Two motor leads, each Ø0.8, run along the open underside of a toy drone's folding arm. This part keeps them in.

Datum: hinge axis x 0, the arm's underside z 0, up into the arm positive; millimetres.

- Channel in the arm: 7.2 wide, with ribs across it from z 2.8 up.
- Arm's boss: Ø3, face at z 2.25, x 11.5, on the centre line, with a pilot for a 1.4 × 5 tapping screw (head Ø2.7, 1.2 high).
- The leads pass either side of that boss, 3.05 off centre, and rise through the arm between x 4 and 6; leave that open.
- A Ø4.8 lug of the next cover stands at x 20.3.
- Nothing may project below z 0, where the arm swings over the body.
- No load beyond the leads' own spring.
- 400,000 a year.

With no load to carry, this is a flat ABS plate, moulded and 1.05 mm thick. It is 6.96 mm wide, which leaves 0.12 mm a side in the channel. It runs from x 6.7, clear of the rising leads, to x 17.7, just short of the lug.

The screw's head may not show below the arm, yet the arm's boss ends 2.25 mm up. So the plate carries its own Ø5 boss up to that face, with a Ø2.9 well 1.2 mm deep inside it. The head sinks flush, and 1.05 mm of plastic is left under it.

Ø5 is also as wide as the boss may be, since the leads pass about 0.15 mm from it. The plate's top lies 1.75 mm below the ribs, room enough for a 0.8 mm lead.

CAD program (CadQuery, mm):

```python
"""Wire cover, modelled at its height in the drone: the arm's underside, z 0 in the brief, is at z 34.6 here."""

import cadquery as cq

RIB = 1.05
BOX_WALL = 1.2
SMALL_CLEAR = 1.6
SMALL_WELL = 2.9
BEAM_HALF = 4.8
BEAM_BOTTOM = 34.6
BRACE_X = (6.6, 16.4)
LUG_D = 4.7
INNER_LUG_X = 20.3
COVER_X, COVER_SEAT = 11.5, 36.85  # screw of the wire cover

half = BEAM_HALF - BOX_WALL - 0.12
x0, x1 = BRACE_X[0] + 0.1, INNER_LUG_X - LUG_D / 2 - 0.25

boss = (
    cq.Workplane("XY", origin=(COVER_X, 0, BEAM_BOTTOM))
    .circle(SMALL_WELL / 2 + RIB)
    .extrude(COVER_SEAT - BEAM_BOTTOM)
)

cover = (
    cq.Workplane("XY", origin=(x0, 0, BEAM_BOTTOM))
    .box(x1 - x0, 2 * half, RIB, centered=(False, True, False))
    .union(boss)
    .faces("<Z")
    .workplane(origin=(COVER_X, 0, BEAM_BOTTOM))
    .cboreHole(SMALL_CLEAR, SMALL_WELL, COVER_SEAT - RIB - BEAM_BOTTOM)
)

result = cover
```
